The control board of a tape feeder lies over moving metal, and this part keeps the two apart electrically. The board is 83 x 44 mm with 2 mm corners. Four M2 screws hold it to aluminium bosses 5 mm across, at 4 and 79 mm from its left edge and at 4 and 29 mm from its lower edge.

Behind it a steel coil spring moves to and fro, at the nearest 0.65 mm from the board's back. The board carries 24 V, with surges to 45 V, and runs in a room at up to 35 °C. Each feeder needs one, which makes 4,000 a year.

With only 0.65 mm to the spring, the insulation has to be a thin film. PET of 0.25 mm leaves 0.4 mm of free gap, and its insulation is ample for 45 V.

The film follows the board's outline but stands 0.6 mm beyond it all round, 84.2 x 45.2 mm. The board's edges stay covered even if the film shifts a little.

Four 3 mm holes pass the M2 screws with room to spare. They are smaller than the 5 mm bosses, so the film is trapped between boss and board and needs no adhesive. A steel-rule die cuts outline and holes in one stroke, and such a die is cheap enough for this quantity.

CAD program (FreeCAD, mm):

```python
"""Board shield.

The origin lies 324 mm to the right of the board's left edge and 116 mm above its lower edge; z runs from the film's back toward the board.
"""

import FreeCAD as App
import Part
from FreeCAD import Vector


def inset(outline, gap):
    x0, v0, x1, v1, r = outline
    return x0 + gap, v0 + gap, x1 - gap, v1 - gap, r - gap


BOARD = (-324, -116, -241, -72, 2)
SHIELD_T = 0.25
BOARD_SCREWS = [(x, v) for x in (-320, -245) for v in (-112, -87)]
SHIELD, SHIELD_HOLE_D = inset(BOARD, -0.6), 3


def plate(outline, thickness, *drilled):
    """A flat piece on z = 0, with holes given as (places, diameter)."""
    x0, v0, x1, v1, r = outline
    piece = Part.makeBox(x1 - x0, v1 - v0, thickness, Vector(x0, v0, 0))
    corners = [e for e in piece.Edges if abs(e.Length - thickness) < 1e-6]
    piece = piece.makeFillet(r, corners)
    for places, d in drilled:
        piece = piece.cut([Part.makeCylinder(d / 2, thickness + 2, Vector(x, v, -1)) for x, v in places])
    return piece


result = plate(SHIELD, SHIELD_T, (BOARD_SCREWS, SHIELD_HOLE_D))
Part.show(result)
```
